- A lid on top of a drone's tail cone. The workshop lifts it to reach the rudder linkages.
- It closes an opening from x 815 to 897 (aft from the nose), 46 mm wide in front and 30 mm behind, with 5 mm corners, and lies flush with the curved skin.
- The cone has a ledge 3 mm wide round the opening, 1.2 mm under the skin.
- Two crossbars, 9 mm wide, run under the opening at x 824 and 868, their tops 5.5 mm below the skin. They can be fitted to hold the lid.
- A nail recess in the cone lifts the rear edge.
- Air may suck at it with 380 Pa.
- A compass sits at x 585; magnetic parts stay at least 200 mm from it.
- It opens without tools. 120 a year.

Suction on the lid is small: 380 Pa over 82 × 38 mm is 1.2 N. Magnets can hold that, open without a tool and leave no screw to lose. At x 824 the nearer one is 239 mm behind the compass, which the limit allows.

The lid is sintered in PA12, because it has to continue a doubly curved skin and would need a mould otherwise. It is 1.2 mm thick, the depth of the ledge, so it lies flush.

Two round lugs, 9 mm across, grow down to the crossbars. Each has a pocket 6.2 mm wide and 3 mm deep, open below, for a bonded 6 × 3 mm magnet. It meets a second magnet in the crossbar face to face. The outline is the opening's own size, with the 0.2 mm of play left in the cone.

The model, in build123d:

```python
"""Tail deck."""

from bisect import bisect
from functools import cache
from math import acos, cos, hypot, pi, sin
from build123d import *

AFT = Vector(1, 0, 0)
UP = Vector(0, 0, 1)
FAR = 1200
PLAY = 0.2
HULL_ROWS = [(0, 0, 150, 150, 2.2), (15, 23, 126, 170, 2.3), (60, 48, 90, 191, 2.5), (140, 65, 71, 207, 2.7),
             (250, 72, 68, 213, 2.8), (400, 71, 73, 213, 2.8), (607, 63, 81, 203, 2.8), (760, 49, 105, 189, 2.7),
             (860, 37, 121, 177, 2.6), (914, 26, 130, 167, 2.4), (940, 0, 149, 149, 2.2)]
HULL_L = HULL_ROWS[-1][0]
WALL = 1.0
LIP_OUT = WALL + PLAY
TAIL_SEAM = 766
MAGNET_D, MAGNET_H, MAGNET_LUG, MAGNET_DEPTH = 6, 3, 9, 5.5  # of the tail deck, 240 from the compass
DECK_X, DECK_W, DECK_MAGNETS_X = (815, 897), (46, 30), (824, 868)
TAIL_Z = 166


def rod(start, way, d, length, back=0):
    """A cylinder from back behind start to length beyond it."""
    way = Vector(way).normalized()
    return Solid.make_cylinder(d / 2, length + back, Plane(Vector(start) - way * back, z_dir=way))


def block(x=(-FAR, FAR), y=(-FAR, FAR), z=(-FAR, FAR)):
    x, y, z = sorted(x), sorted(y), sorted(z)
    return Solid.make_box(x[1] - x[0], y[1] - y[0], z[1] - z[0], Plane((x[0], y[0], z[0])))


def about(middle, width):
    return middle - width / 2, middle + width / 2


def curve(points, closed=False):
    return Edge.make_spline(points, periodic=closed, parameters=list(range(len(points) + closed)))


def lofted(sections, ruled=False):
    with BuildPart() as part:
        loft(sections, ruled=ruled, clean=False)
    return part.solid()


def oval(x, half, bottom, top, fullness):
    """A cross section at x, between an ellipse (fullness 2) and a rectangle."""
    points = []
    for k in range(24):
        across, up = sin(k * pi / 12), -cos(k * pi / 12)
        r = (abs(across) ** fullness + abs(up) ** fullness) ** (-1 / fullness)
        points.append(Vector(x, half * r * across, (bottom + top) / 2 + (top - bottom) / 2 * r * up))
    return Face(Wire([curve(points, closed=True)]))


def hull_row(x, inset=0):
    """Half width, bottom, top and fullness at x, faired through the rows and round at both ends."""
    if inset:
        row, ahead = hull_row(x), hull_row(x - 0.1)
        return [v + way * inset * hypot(1, (v - w) / 0.1) for v, w, way in zip(row, ahead, (-1, 1, -1, 0))]
    turns = [acos(1 - 2 * row[0] / HULL_L) for row in HULL_ROWS]
    turn, last = acos(1 - 2 * x / HULL_L), len(turns) - 1
    k = min(bisect(turns, turn), last) - 1
    step = turns[k + 1] - turns[k]
    t = (turn - turns[k]) / step

    def slope(j, i):
        a, b = max(j - 1, 0), min(j + 1, last)
        return step * (HULL_ROWS[b][i] - HULL_ROWS[a][i]) / (turns[b] - turns[a])

    return [(1 - t) ** 2 * ((1 + 2 * t) * HULL_ROWS[k][i] + t * slope(k, i))
            + t * t * ((3 - 2 * t) * HULL_ROWS[k + 1][i] + (t - 1) * slope(k + 1, i)) for i in range(1, 5)]


def hull_section(x, inset):
    return oval(x, *hull_row(x, inset))


@cache
def hull(inset=0):
    """The fuselage's outer body, or the room that lies inset under its skin."""
    end, count = (0.1 + 0.02 * inset if inset else 0.015), 26
    turns = [end + (pi - 2 * end) * k / count for k in range(count + 1)]
    return lofted([hull_section(HULL_L * (1 - cos(t)) / 2, inset) for t in turns])


def on_hull(start, way):
    """The plane that touches the skin where a ray from inside leaves it: z points out, x aft."""
    point, normal = max(hull().find_intersection_points(Axis(start, way)), key=lambda hit: hit[0].dot(way))
    return Plane(point, AFT - normal * normal.X, normal)


@cache
def magnet_planes():
    """Where the magnets of the tail deck meet their mates"""
    deck = on_hull((sum(DECK_MAGNETS_X) / 2, 0, TAIL_Z), UP)
    return [Plane(deck.location * Pos(x, 0, -MAGNET_DEPTH)) for x in about(0, DECK_MAGNETS_X[1] - DECK_MAGNETS_X[0])]


def deck_zone(grow):
    with BuildPart() as zone:
        with BuildSketch(Plane.XY.offset(TAIL_Z - 8)) as outline:
            (x0, x1), (w0, w1) = (DECK_X[0] - grow, DECK_X[1] + grow), (w / 2 + grow for w in DECK_W)
            Polygon((x0, -w0), (x1, -w1), (x1, w1), (x0, w0), align=None)
            fillet(outline.vertices(), 5 + grow)
        extrude(amount=40)
    return zone.part


def of_hull(inset, zone, *less):
    """What lies in a zone of the hull, or of a room inset in it."""
    with BuildPart() as part:
        add(hull(inset))
        add(zone, mode=Mode.INTERSECT)
        for shape in less:
            add(shape, mode=Mode.SUBTRACT)
    return part.part


room = of_hull(LIP_OUT, block(x=(TAIL_SEAM, FAR)), [rod(p.origin, p.z_dir, MAGNET_LUG, MAGNET_DEPTH) for p in magnet_planes()])
with BuildPart() as part:
    add(of_hull(0, deck_zone(0), room))
    add([rod(p.origin, p.z_dir, MAGNET_D + PLAY, MAGNET_H) for p in magnet_planes()], mode=Mode.SUBTRACT)

result = part.part
```
